Each planet gear of a hub motor turns on one of these, three to a carrier, 150,000 a year. Take the front plate's outer face as zero.

Above it, a 608 bearing (8 x 22 x 7 mm, inner ring 11.8 mm across) must sit with its lower face at 2.4 mm. A hand puller must be able to take it off.

Below it lie:
- the front plate, 1.5 mm thick, with a 7.5 mm hole;
- the hardened race, 10.4 mm thick, with a 6.5 mm hole that has a 0.3 mm lead-in at the front;
- the back plate, 1.5 mm thick, with a 3.3 mm hole. Less than 2.5 mm may stand out behind it.

The gear loads the pin sideways with 710 N, always the same way, at 6.6 mm. There is no thrust. The pin must also help to clamp the three layers together.

The pin has to be strong in bending yet soft enough to rivet, so I head it from 23MnB4 and leave it unhardened. Both seats are ground.

A collar 11 mm across and 2.4 mm high sets the bearing's height and touches only its inner ring. The journal is 8.006 mm, a light press that a puller can undo. Above the bearing is a groove for an 8 mm circlip. It stays empty, since nothing pushes the gear off.

The 6.51 mm shank presses into the race, which grips it 8.4 mm from the load: 710 x 8.4/27.1 = 220 MPa, which this steel bears. It stops 0.5 mm short of the back plate, so that the riveted tail clamps the layers and the back plate doesn't bottom on the shank.

The tail is 3 mm thick, with a 0.5 mm root radius, and is set to a head 5 mm across and 1.2 mm high.

CAD program (FreeCAD, mm):

```python
"""Planet pin. As riveted over, or with its tail still straight. The collar's underside is z = 0."""

import FreeCAD as App
import Part
from FreeCAD import Vector

GEAR_LIFT = 1.6  # above the front plate
SHOULDER_H = 0.8
BREAK = 0.3  # chamfer or radius of small edges
ROOT_FILLET = 0.5  # inside corners at the roots of the shank and the tail
BEARING_BORE = 8
BEARING_W = 7
RACE_T = 10.4
PLATE_T = 1.5
GRIP = RACE_T + 2 * PLATE_T
JOURNAL_D = BEARING_BORE + 0.006  # between k5 and m5: a planet is pressed on, and pulled off for service
PIN_GROOVE_D, PIN_GROOVE_W = 7.6, 0.9  # to DIN 471 8 x 0.8; it stays empty, the bearing holds by its fit
PIN_END, PIN_CHAMFER = 1, 0.4
COLLAR_D, COLLAR_H = 11, GEAR_LIFT + SHOULDER_H
PIN_HOLE = 6.5
SHANK_D = PIN_HOLE + 0.01  # a light press in the hardened race; collar and set tail hold the pin
SHANK_L = PLATE_T + RACE_T - 0.5  # ends short of the back plate, so that the set tail clamps the stack
TAIL_D = 3
TAIL_SET_D = 5
TAIL_SET_H = 1.2


def rims(body, d):
    """The round edges of diameter d, from the lowest up."""
    circles = [edge for edge in body.Edges if isinstance(edge.Curve, Part.Circle)]
    return sorted(
        [edge for edge in circles if abs(2 * edge.Curve.Radius - d) < 0.001],
        key=lambda edge: edge.Curve.Center.z,
    )


tail = 0

groove_z = COLLAR_H + BEARING_W
tail_end = GRIP + tail

collar = Part.makeCylinder(COLLAR_D / 2, COLLAR_H)
steps = [
    Part.makeCylinder(JOURNAL_D / 2, BEARING_W, Vector(0, 0, COLLAR_H)),
    Part.makeCylinder(PIN_GROOVE_D / 2, PIN_GROOVE_W, Vector(0, 0, groove_z)),
    Part.makeCylinder(JOURNAL_D / 2, PIN_END, Vector(0, 0, groove_z + PIN_GROOVE_W)),
    Part.makeCylinder(SHANK_D / 2, SHANK_L, Vector(0, 0, -SHANK_L)),
    Part.makeCylinder(TAIL_D / 2, tail_end - SHANK_L, Vector(0, 0, -tail_end)),
]
if not tail:
    steps.append(Part.makeCylinder(TAIL_SET_D / 2, TAIL_SET_H, Vector(0, 0, -tail_end - TAIL_SET_H)))
pin = collar.multiFuse(steps).Solids[0]

pin = pin.makeChamfer(PIN_CHAMFER, [rims(pin, JOURNAL_D)[-1], rims(pin, SHANK_D)[0]])
pin = pin.makeFillet(BREAK, rims(pin, COLLAR_D) + [rims(pin, JOURNAL_D)[0]])
pin = pin.makeFillet(ROOT_FILLET, [rims(pin, SHANK_D)[-1]])
pin = pin.makeFillet(ROOT_FILLET, [rims(pin, TAIL_D)[-1]])
if not tail:
    pin = pin.makeFillet(BREAK, [rims(pin, TAIL_SET_D)[0]])

result = pin
Part.show(result)
```
